- Absorbs noise on the inside of a steel door, beside the alternator of a generator set that often runs near houses.
- The door is 740 x 1,173 mm. Datum: the centre of its sheet's inner face.
- Folded edges stand round the sheet. Between their tips an area of 704 x 1,137 mm is free, and the lining has to go in through it.
- On the hinge side a tapped steel strip covers nearly the full height, up to 297 mm from the centre.
- On the other side the latch fills everything beyond 212 mm from the centre, from 63 mm below it to 58 mm above.
- The door's seal closes 34 mm behind the sheet; the lining must stay inside that.
- Warm air, vibration, slamming.
- One per set, 120 sets a year.

The lining should cover as much sheet as the hinges and latch allow. It is acoustic foam, 25 mm thick, cut from slab and glued on. That leaves 9 mm to the plane of the seal.

It is 643 mm wide and 1,133 mm high. The top, the bottom and the latch-side edge each clear the folded edges by 2 mm, so it drops in flat. On the hinge side it stops 293 mm from the centre, 4 mm short of the tapped strip. The strip runs nearly the whole height, so one straight edge is simpler than a long notch and loses little.

A notch 152 mm deep and 140 mm high clears the latch. It is centred on the lining's height, although the latch sits slightly low. Either face can therefore be glued to the door. The foam still covers 0.71 m² of the door's 0.87 m².

The part in build123d (millimetres):

```python
"""Alternator door lining. The origin is the centre of the door sheet's outer face, 2 outside the datum; y points inward, z up."""

import math
from build123d import *

T = 2
LINING = 25
CONTROL_LATCH_X = 1106
CONTROL_HINGE_X = 1852
CONTROL_BAY = (CONTROL_LATCH_X, CONTROL_HINGE_X)
SILL_Z, HEADER_Z = 690, 1872
DOOR_GAP = 3
DOOR_Z = (SILL_Z + DOOR_GAP, HEADER_Z - 2 * DOOR_GAP)
DOOR_STRIP = (14, 76)
CUT = Mode.SUBTRACT
WAY = {"x": Vector(1, 0, 0), "y": Vector(0, 1, 0), "z": Vector(0, 0, 1)}
X, Y, Z = WAY.values()


def rounded(points, radii, closed):
    """The lines and arcs through corners with these radii."""
    corners = []
    for k, (p, r) in enumerate(zip(points, radii)):
        if r:
            a, b = (points[k - 1] - p).normalized(), (points[(k + 1) % len(points)] - p).normalized()
            half = math.radians(a.get_angle(b)) / 2
            corners.append([p + a * (r / math.tan(half)), p + (a + b).normalized() * (r / math.sin(half) - r), p + b * (r / math.tan(half))])
        else:
            corners.append([p])
    edges = []
    for corner, following in zip(corners, corners[1:] + corners[:closed]):
        if len(corner) == 3:
            edges.append(Edge.make_three_point_arc(*corner))
        if (following[0] - corner[-1]).length > 1e-6:
            edges.append(Edge.make_line(corner[-1], following[0]))
    return Wire(edges)


def outline(corners):
    """A sketch inside corners (u, v) or (u, v, radius)."""
    return Face(rounded([Vector(c[:2]) for c in corners], [c[2] if len(c) > 2 else 0 for c in corners], True))


def rect(u0, u1, v0, v1, r=0):
    return outline([(u0, v0, r), (u1, v0, r), (u1, v1, r), (u0, v1, r)])


def pad(w, h, r=0, at=(0, 0)):
    return rect(at[0] - w / 2, at[0] + w / 2, at[1] - h / 2, at[1] + h / 2, r)


def prism(sketch, axis, start, end, mode=Mode.ADD, at=Location()):
    """Extrudes a sketch, or several, along an axis. Their u, v are y, z along x; x, z along y; x, y along z."""
    plane = {"x": Plane.YZ.offset(start), "y": Plane.XZ.offset(-start), "z": Plane.XY.offset(start)}[axis]
    faces = [at * plane.location * face for face in (sketch if isinstance(sketch, list) else [sketch])]
    extrude(faces, end - start, dir=way_of(at, WAY[axis]), mode=mode)


def way_of(place, way=Z):
    return (place * Pos(way)).position - place.position


def length(span):
    return span[1] - span[0]


def lining(w, z0, z1, *openings):
    with BuildPart() as foam:
        prism(rect(-w / 2, w / 2, z0, z1), "y", T, T + LINING)
        for opening in openings:
            prism(opening, "y", T, T + LINING, CUT)
    return foam.part


def door_lining(bay, *openings):
    """Its notches clear the latch toward +x and the hinges toward -x, either way up."""
    half, edge = length(DOOR_Z) / 2 - 20, length(bay) / 2
    hinges = pad(2 * DOOR_STRIP[1] + 8, length(DOOR_Z), 0, (-edge, 0))
    return lining(length(bay) - 46, -half, half, pad(350, 140, 0, (edge, 0)), hinges, *openings)


result = door_lining(CONTROL_BAY)
```
